A robot scrubber dries the floor with a curved suction channel that trails behind it. We need the channel's front wall: it must let the dirty water in from ahead and make the incoming air fast enough to carry it.

- It lies against the concave front face of a metal carrier: radius 316.3 mm, arc 84°, underside 24 mm above the floor, top at 49.4 mm.
- Six M5 bolts pass through the carrier radially, 33 mm above the floor, at 5.5°, 22° and 38° each side of the middle. A clamping strip presses from the front between 24 and 44 mm.
- The suction pipe above has a bore of 28.75 mm.
- The lower edge rubs on wet, gritty floors at up to 1 m/s. The user must be able to reset it as it wears, and to level each end by itself.
- Mild detergent, 5 to 40 °C.
- 1,500 a year for new machines.

The wall has to bend over joints in the floor and take the carrier's curve, so I cut it flat from 3 mm natural rubber sheet and let the bolts bend it. A steel-rule die makes the outline, slots and notches in one stroke.

The strip is 48 mm high and covers the whole 84°. Below the carrier 24 mm hangs free and can flex.

Eight notches, 5 mm wide and 7 mm high, stand 10° apart along the lower edge. Together they open 8 × 5 × 7 = 280 mm², against 649 mm² in the suction pipe, so the air is fastest where the water enters. Wear shortens the notches, and that limits the blade's life.

The bolt holes are upright slots, 5.5 mm wide, with 6 mm of travel. From its first setting the blade can go down 5 mm for wear or up 1 mm, and each end can be set separately.

The part in CadQuery (millimetres):

```python
"""Front blade."""

import math
import cadquery as cq

CLEAR = {3: 3.4, 4: 4.5, 5: 5.5, 6: 6.6, 8: 9}  # ISO 273 clearance holes
ARC_X = 20
CARRIER_R = 329
CARRIER = 25.4
CARRIER_ARC = 42
BLADE = 3
BLADE_H = 48
BLADE_NOTCH = (5, 7)
BLADE_BOLTS = (-38, -22, -5.5, 5.5, 22, 38)
BLADE_BOLT_Z = 33
BLADE_SETTING = (-1, 5)


def on_arc(angle, radius=CARRIER_R):
    """A point of the squeegee's curve, by its angle from straight astern."""
    return ARC_X - radius * math.cos(math.radians(angle)), radius * math.sin(math.radians(angle))


def radial(angle, radius, z=BLADE_BOLT_Z):
    """A plane on the squeegee's curve that looks outward."""
    c, s = math.cos(math.radians(angle)), math.sin(math.radians(angle))
    return cq.Plane(origin=(*on_arc(angle, radius), z), xDir=(-s, -c, 0), normal=(-c, s, 0))


def curved_strip(radius, t, z, height, arc):
    """A strip along the squeegee's curve, with the slots of the blade bolts."""
    strip = (
        cq.Workplane("XY", origin=(0, 0, z))
        .moveTo(*on_arc(-arc, radius))
        .threePointArc(on_arc(0, radius), on_arc(arc, radius))
        .lineTo(*on_arc(arc, radius + t))
        .threePointArc(on_arc(0, radius + t), on_arc(-arc, radius + t))
        .close()
        .extrude(height)
    )
    low, high = BLADE_SETTING
    for angle in BLADE_BOLTS:
        slot = (
            cq.Workplane(radial(angle, radius))
            .center(0, (low + high) / 2)
            .slot2D(high - low + CLEAR[5], CLEAR[5], 90)
            .extrude(1.5 * CARRIER, both=True)
        )
        strip = strip.cut(slot)
    return strip


FRONT_BLADE_R = CARRIER_R - CARRIER / 2 - BLADE
NOTCH_ARCS = range(-35, 36, 10)

blade = curved_strip(FRONT_BLADE_R, BLADE, 0, BLADE_H, CARRIER_ARC)
for angle in NOTCH_ARCS:
    notch = cq.Workplane(radial(angle, FRONT_BLADE_R, 0)).box(BLADE_NOTCH[0], 2 * BLADE_NOTCH[1], 4 * BLADE)
    blade = blade.cut(notch)  # the water comes in here

result = blade
```
